A toy robot's foot is a hollow block in two halves, trapped between the two halves of its shin. This is one half; the same piece serves both feet, so 100,000 are needed a year. x runs outward from the foot's seam; y (away from the knee) and z (to the front) start at the ankle axis.

- Ankle: a 7.1 mm stub enters from x = 8.7 to 2.5. A 7 × 2 mm rubber ring round it should be squeezed by a fifth and, with its twin in the other half, hold about 0.17 N m.
- Toe flap: hinged on a 2 mm pin along x at y = 19, z = 0.7. Its cheeks stand 17.6 mm apart. It must stay where it is put, yet turn before the ankle does.
- Floor plane when standing: through y = 15, z = −37 and y = 32, z = −11. Two feet carry 410 g.
- The shin leaves 8.9 mm beside the ankle and 12.4 mm beside the sole.
- Other half: a 4.8 mm boss for a 2.3 × 8 mm screw stands 1 mm past the seam at y = 16.5, z = −13.5, and a 2.2 mm peg 2.5 mm past it at y = 5.5, z = −8.5.
- Black.

Ankle stub and toe pin both run along x, so the half shell is drawn that way in black ABS, with 1.6 mm walls and no slide. The hollow runs down into the sole until 1.6 mm is left under it, and the rim that stands out beside it is 2 mm thick. A sole of 3 mm under the hollow and 4 mm at the rim would sink, and take over three times as long to cool. The other half's designer is asked for the same 1.6 and 2 mm, so that the two rims meet flush at the seam.

The ring sits in a 10.3 mm seat, 2.5 mm deep. Round a 7.1 mm stub that leaves 1.6 mm for the 2 mm cord, a squeeze of 20%. Behind it a 7.3 mm bore carries the stub itself.

The toe's pin turns in a 1.95 mm bore, tight enough to hold the flap. The bore goes only through the 1.6 mm side wall. A longer eye would grip harder and could turn the ankle first.

The block is 8.5 mm deep, to pass between the toe's cheeks, and the sole widens to 11.5 mm for a steadier stance. A screw well at y = 16.5, z = −13.5 and a peg hole near the ankle join it to the other half.

The part in CadQuery (millimetres):

```python
"""Foot cover. It lies on the -x side of the seam, x = 0, so the brief's x is -x here; the ankle's axis is at y = 103.5, z = 46.5."""

import math
import cadquery as cq

WALL = 1.6
DRAFT = 1
FINE_DRAFT = 0.5
EDGE_R = 0.7
PLAY = 0.2
RING_SHAFT, RING_SEAT, RING_ROOM = 7.1, 10.3, 2.5  # the ankle's stub, the seat round it in which the rubber ring is squeezed, and that seat's depth
CLEAR_D = 2.6
BOSS_D = 4.8
WELL_D = 4.8
TUBE_D = 7.4
PEG_D = 2.2
PEG_PLAY = 0.2
SEAT, SEAT_FLOOR = 2.5, 1.5  # a screw's head above the seam, and the floor under it
PIN_FRICTION_BORE = 1.95
ANKLE = (103.5, 46.5)
TOE_PIVOT = (122.5, 47.2)
ANKLE_STUB_END = 2.5
FOOT_HALF, SOLE_HALF = 8.5, 11.5
FOOT = ([(97, 53, 6.4), (104, 53), (111.1, 52.3), (112.1, 54.7), (126, 54.4, 3), (129.6, 49.5, 3), (129.4, 42), (134.4, 33.7), (119.4, 10.3), (114, 13.2), (102, 33.9), (103.7, 40), (97, 40, 6.4)], FOOT_HALF, [((7.3, 112, 54.7), (7.3, 126, 54.3), (8.5, 120, 53.2))])
SOLE = ([(133.4, 36.5), (135.4, 35.2), (118.8, 9.3), (116.8, 10.5)], SOLE_HALF, [])  # 2 mm thick at the rim, after draft; the foot's block reaches almost to its floor, so that one wall is left under the hollow
FOOT_DENTS = [[(110.6, 51.2), (115.6, 52.6), (116.6, 47), (111.6, 45.4)], [(120, 52.8), (124.4, 52.8), (124.4, 50.4), (121, 50.4)]]
FOOT_SCREW, FOOT_PEG, TOE_EYE_FROM = (120, 33), (109, 38), FOOT_HALF - WALL  # a short eye, so that the toe turns before the ankle does
FAR = 400


def outline(corners, x, inset=0.0):
    """Corners (y, z) or (y, z, radius) at height x, drawn in by inset: each a point, or an arc's start, centre and end."""
    if sum(a[0] * b[1] - b[0] * a[1] for a, b in zip(corners, [*corners[1:], corners[0]])) < 0:
        corners = corners[::-1]
    points, turns = [cq.Vector(x, *c[:2]) for c in corners], []
    for k, point in enumerate(points):
        u = (point - points[k - 1]).normalized()
        v = (points[(k + 1) % len(points)] - point).normalized()
        point = point + cq.Vector(0, -u.z - v.z, u.y + v.y) * (inset / (1 + u.dot(v)))
        if len(corners[k]) == 2:
            turns.append([point])
        else:
            radius = corners[k][2] - inset
            run = radius * math.tan(u.getAngle(v) / 2)
            start = point - u * run
            turns.append([start, start + cq.Vector(0, -u.z, u.y) * radius, point + v * run])
    return turns


def polygon_face(points):
    return cq.Face.makeFromWires(cq.Wire.makePolygon(points, close=True))


def pulled(corners, start, end, inset=0.0):
    """An outline extruded between two heights; it narrows by the draft."""
    lower = outline(corners, start, inset)
    upper = outline(corners, end, inset + (end - start) * math.tan(math.radians(DRAFT)))
    a = [p for turn in lower for p in turn]
    b = [p for turn in upper for p in turn]
    flanks = [polygon_face([a[k - 1], a[k], b[k], b[k - 1]]) for k in range(len(a))]
    shell = cq.Shell.makeShell([polygon_face(a), polygon_face(b), *flanks])
    body = cq.Workplane(obj=cq.Solid.makeSolid(shell))

    # conical sectors fill the rounded corners
    for low, high in zip(lower, upper):
        if len(low) == 3:
            first, centre, last = low
            angle = math.degrees((first - centre).getAngle(last - centre))
            section = polygon_face([centre, first, high[0], high[1]])
            body = body.union(cq.Workplane(obj=cq.Solid.revolve(section, angle, centre, high[1])))
    return body


def post(at, diameter, start, end, draft=FINE_DRAFT):
    """A round boss or hole of that diameter at its start."""
    base, way = cq.Vector(start, *at), cq.Vector(math.copysign(1, end - start), 0, 0)
    length = abs(end - start)
    if not draft:
        return cq.Workplane(obj=cq.Solid.makeCylinder(diameter / 2, length, base, way))
    tip = diameter / 2 - length * math.tan(math.radians(draft))
    return cq.Workplane(obj=cq.Solid.makeCone(diameter / 2, tip, length, base, way))


def beyond(origin, normal):
    """All that lies on the positive side of a plane."""
    return cq.Workplane(cq.Plane(origin=origin, normal=normal)).box(2 * FAR, 2 * FAR, FAR, centered=(True, True, False))


def faceted(block, wall=0.0, start=0.0):
    """A drafted extrusion with facets, each cut through three points; with a wall, the room inside it."""
    corners, height, facets = block
    solid = pulled(corners, start, height - wall, wall)
    for p, q, r in facets:
        p, q, r = cq.Vector(p), cq.Vector(q), cq.Vector(r)
        normal = (q - p).cross(r - p).normalized()
        normal = normal * math.copysign(1, normal.x)
        solid = solid.cut(beyond(p - normal * wall, normal))
    return solid


def blended(block, radius=EDGE_R):
    """A faceted block with all its outer edges rounded."""
    core = faceted(block, radius, -1).solids().val()
    skins = core.shell([], radius).Shells()
    outer = max(skins, key=lambda s: s.BoundingBox().DiagonalLength)
    return cq.Workplane(obj=cq.Solid.makeSolid(outer)).cut(beyond((0, 0, 0), (-1, 0, 0)))


# the hollow, in which the ankle's eye, the screw's tube and the peg's boss are left standing
air = (
    faceted(FOOT, WALL)
    .cut(post(ANKLE, RING_SEAT + 2.4, ANKLE_STUB_END + 0.6, FOOT_HALF, draft=-FINE_DRAFT))
    .cut(post(FOOT_SCREW, TUBE_D, 0, FOOT_HALF, draft=-FINE_DRAFT))
    .cut(post(FOOT_PEG, BOSS_D, 0, FOOT_HALF, draft=-FINE_DRAFT))
)
half = blended(FOOT).union(blended(SOLE)).cut(air)

# the eye for the toe's pin, and the ankle's bearing
half = (
    half.cut(post(TOE_PIVOT, PIN_FRICTION_BORE, FOOT_HALF, TOE_EYE_FROM, draft=0))
    .cut(post(ANKLE, RING_SHAFT + PLAY, FOOT_HALF - RING_ROOM, ANKLE_STUB_END, draft=-FINE_DRAFT))
    .cut(post(ANKLE, RING_SEAT, FOOT_HALF - RING_ROOM, FOOT_HALF, draft=0))
)

for dent in FOOT_DENTS:
    half = half.cut(cq.Workplane("YZ", origin=(FOOT_HALF - 0.6, 0, 0)).polyline(dent).close().extrude(1.6))

# the well for the screw's head, the recess for the boss's tip, and the clearance hole above it
half = (
    half.cut(post(FOOT_SCREW, WELL_D, SEAT, FOOT_HALF, draft=-FINE_DRAFT))
    .cut(post(FOOT_SCREW, BOSS_D + 0.25, 0, SEAT - SEAT_FLOOR))
    .cut(post(FOOT_SCREW, CLEAR_D, SEAT - SEAT_FLOOR, SEAT, draft=0))
    .cut(post(FOOT_PEG, PEG_D + PEG_PLAY, 0, FOOT_HALF - WALL))
)

# the mirror image, for the other side
result = half.mirror("YZ")
```
